At a powered ankle, an actuator turns the foot through an eye on an 8 mm pin, 58 mm from the ankle's axis. One end of the pin sits in the foot's bracket; this part holds the other end, 26 mm further out. The actuator's force reaches 2.7 kN, of which this side should bear half. The part also sits on the ankle's 15 mm axle. The axle's head, 22 mm across with two flats 18 mm apart and 4 mm thick, must lie flush with the outer face and be kept from turning while the nut at the far end is tightened to 40 N m. On the inner side it presses a 0.3 mm steel sealing disc, 33 mm across, against a tapered bearing. The axle leaves 8 mm from the inner face to the outer end of its head. Two a year, one for each leg.

With half of 2.7 kN on a 58 mm arm, a flat link is strong enough, but the axle alone doesn't hold it well enough against turning to bear that half, so a screw ties it to the bracket as well. I mill it from 8 mm thick 7075, with a 19 mm radius round the axle and 12 mm round the pin, joined by straight sides.

The outer face has a pocket 4 mm deep and just over 18 mm wide. The axle's head drops in flush, and its flats hold it against the nut, so no spanner is needed on that side. Beneath it 3.7 mm remain to take the nut's pull. A 0.3 mm recess of 33.5 mm on the inner face takes the sealing disc, which the axle centres, and lets the lever press it onto the bearing.

The 8 mm hole for the pin is a fitted one; at 1,350 N it sees 1,350 / (8 × 8) = 21 MPa. Between the two seats, 36 mm from the axle, a plain 6.6 mm hole takes the M6 screw. There the link is 29.5 mm wide, and 1,350 N at 22 mm bends it to about 26 MPa.

It is this screw that lets the lever bear its half. The force pushes across the lever with up to 1,350 N × 58 mm = 78 N m, and the axle is round where it passes through the bracket, so without the screw only the nut's grip would keep the lever from turning. At 40 N m the nut pulls with about 40 / (0.2 × 0.015) = 13 kN. With a friction of 0.15 at a radius of 10 mm, at the bearing and again at the nut, that holds about 40 N m, or 0.7 kN at the pin; the pin's end in the bracket would have to take the rest. So the screw runs through a steel spacer, 12 mm across and 26 mm long, into the bracket. I ask the bracket's designer for the M6 thread, right through its 10 mm plate, 36 mm from the ankle's axis towards the pin. With a 1.6 mm washer under its head, an M6 × 45 screw reaches 9.4 mm into it. The spacer is faced to the gap measured with the axle's nut tight, so that the screw doesn't bend the lever. The missing 38 N m put 38 / 0.036 = 1.1 kN on this post, and bend it to about 90 MPa. The screw has play in its hole, so its grip must hold that force: of class 12.9 and tightened to 14 N m, it pulls with about 14 / (0.2 × 0.006) = 11.7 kN, which at the same friction holds 1.75 kN.

The model, in OpenSCAD:

```openscad
// Ankle lever.

$fn = 96;
eps = 0.01;

LEAD_IN = 0.4;
LEVER_T = 8;
ANKLE_LEVER = [0, 58];

PIN_D = 8;
NILOS_T = 0.3;
NILOS_SEAT = 33.5;
AXLE_HEAD_T = 4;
AXLE_FLATS = 18;
TIE_AT = 36;  // an M6 screw ties the lever to the bracket, this far from the axle
TIE_HOLE = 6.6;

reach = norm(ANKLE_LEVER);

module bore(d, z0, z1) {
    translate([0, 0, z0])
        cylinder(d = d, h = z1 - z0);
}

// A 90 degree countersink, d across at the face, running up into it.
module sink(d, depth, mouth) {
    translate([0, 0, mouth - eps])
        cylinder(r1 = d / 2 + eps, r2 = d / 2 - depth - eps, h = depth + 2 * eps);
}

// A fitted bore with its lead-in.
module seat(d, mouth, floor) {
    bore(d, mouth - eps, floor + eps);
    sink(d + 2 * LEAD_IN, LEAD_IN, mouth);
}

module rounded(x, y, radius) {
    offset(r = radius)
        offset(delta = -radius)
            translate([x[0], y[0]])
                square([x[1] - x[0], y[1] - y[0]]);
}

module ankle_lever() {
    difference() {
        linear_extrude(LEVER_T)
            hull() {
                circle(r = 19);
                translate([reach, 0])
                    circle(r = 12);
            }

        bore(NILOS_SEAT, -eps, NILOS_T);
        seat(15, NILOS_T, LEVER_T);

        translate([0, 0, LEVER_T - AXLE_HEAD_T])
            linear_extrude(AXLE_HEAD_T + eps)
                rounded([-13, 13], [-AXLE_FLATS / 2 - 0.03, AXLE_FLATS / 2 + 0.03], 5);

        translate([reach, 0, 0])
            seat(PIN_D, 0, LEVER_T);

        translate([TIE_AT, 0, 0])
            bore(TIE_HOLE, -eps, LEVER_T + eps);
    }
}

ankle_lever();
```
